A removable steel tray must be earthed to the cage that it slides into, at its front end. Positions in mm from the cage's front lower left corner, with the tray home:
- The contact piece is clamped between a plastic bezel, back face y 13, and the tray's front wall, which spans x 13.6 to 80.3 and ends at z 10.1.
- Two 2.2 mm screws pass through at x 21.5 and 60.1, z 6.6.
- Six air openings in that wall, 4.5 x 5 at 5.6 pitch, centred on x 40.8, z 6.3, must stay open.
- The cage's roof has its bare galvanised underside at z 11.9.
- The tray goes in rearward and comes out again 300 times; the contact must not snag.
- The maker cannot heat-treat formed sheet.

Only 1.8 mm separates the tray's wall from the roof, so the contact has to be a thin leaf. I take 0.15 mm stainless spring steel 301, rolled to temper, which springs without heat treatment after the die.

A plate from x 15 to 80 carries the same vents and screw holes as the tray's wall, so the two bezel screws hold it and the air passes. Four fingers, 4 mm wide and 17 mm apart, rise over the wall and run rearward to a crest under the roof. Behind the crest they dip to about z 10.3. That end enters the cage first, so it slides under the roof's edge and doesn't catch.

Each 0.1 mm of bending over the 6.5 mm arm gives roughly 0.2 N and 100 MPa per finger. The crest is drawn at its fitted height, just touching the roof. The free height that sets the contact force is still to be found by test.

The model, in CadQuery:

```python
"""Earth spring."""

import math

import cadquery as cq

HEIGHT = 12.7
T = 0.8
FRONT_Z = 6.6
BEZEL_BACK = 13
BEZEL_SCREW_X = (21.5, 60.1)
SHIELD_VENT, SHIELD_PITCH = (4.5, 5), 5.6
FOIL_T, FOIL_X, FINGER_PITCH, FINGER_W = 0.15, (15, 80), 17, 4  # earth spring
UP = cq.Vector(0, 0, 1)


def along(x):
    """Sketch plane in y and z, facing the right."""
    return cq.Workplane("YZ", origin=(x, 0, 0))


def bent(plane, corners, t, r):
    """The section of a bent sheet, from the corners of its middle line and the inside radius r."""
    points = [cq.Vector(*corner) for corner in corners]
    ways = [(b - a).normalized() for a, b in zip(points, points[1:])]

    # ends of the straight runs, each with the direction of its run
    ends = [(points[0], ways[0])]
    for p, a, b in zip(points[1:-1], ways, ways[1:]):
        setback = (r + t / 2) * math.tan(a.getAngle(b) / 2)
        ends += [(p - a * setback, a), (p + b * setback, b)]
    ends.append((points[-1], ways[-1]))

    right = [p + way.cross(UP) * (t / 2) for p, way in ends]
    left = [p - way.cross(UP) * (t / 2) for p, way in ends]
    section = plane.moveTo(left[0].x, left[0].y)
    for skin in (right, left[::-1]):
        section = section.lineTo(skin[0].x, skin[0].y)
        for start, end in zip(skin[1:-1:2], skin[2:-1:2]):
            section = section.lineTo(start.x, start.y).tangentArcPoint((end.x, end.y), relative=False)
        section = section.lineTo(skin[-1].x, skin[-1].y)
    return section.close()


y, knee, crest = BEZEL_BACK + FOIL_T / 2, 11, HEIGHT - T - FOIL_T / 2 + 0.03
spring = (
    cq.Workplane(origin=(FOIL_X[0], BEZEL_BACK, 2.2))
    .box(FOIL_X[1] - FOIL_X[0], FOIL_T, 9.8 - 2.2, centered=False)
    .edges("|Y")
    .fillet(0.5)
)
for n in range(4):  # fingers that press on the cage's roof
    x = sum(FOIL_X) / 2 + (n - 1.5) * FINGER_PITCH
    finger = bent(along(x), [(y, FRONT_Z), (y, knee), (y + 6.5, crest), (y + 9, knee - 0.7)], FOIL_T, 0.8)
    spring = spring.union(finger.extrude(FINGER_W / 2, both=True))

# Vents and screw holes
vents = (
    cq.Workplane("XZ", origin=(sum(BEZEL_SCREW_X) / 2, BEZEL_BACK, FRONT_Z - 0.3))
    .rarray(SHIELD_PITCH, 1, 6, 1)
    .rect(*SHIELD_VENT)
    .extrude(-FOIL_T)
    .edges("|Y")
    .fillet(0.5)
)
screws = (
    cq.Workplane("XZ", origin=(0, BEZEL_BACK, 0))
    .pushPoints([(x, FRONT_Z) for x in BEZEL_SCREW_X])
    .circle(1.2)
    .extrude(-FOIL_T)
)

result = spring.cut(vents).cut(screws)
```
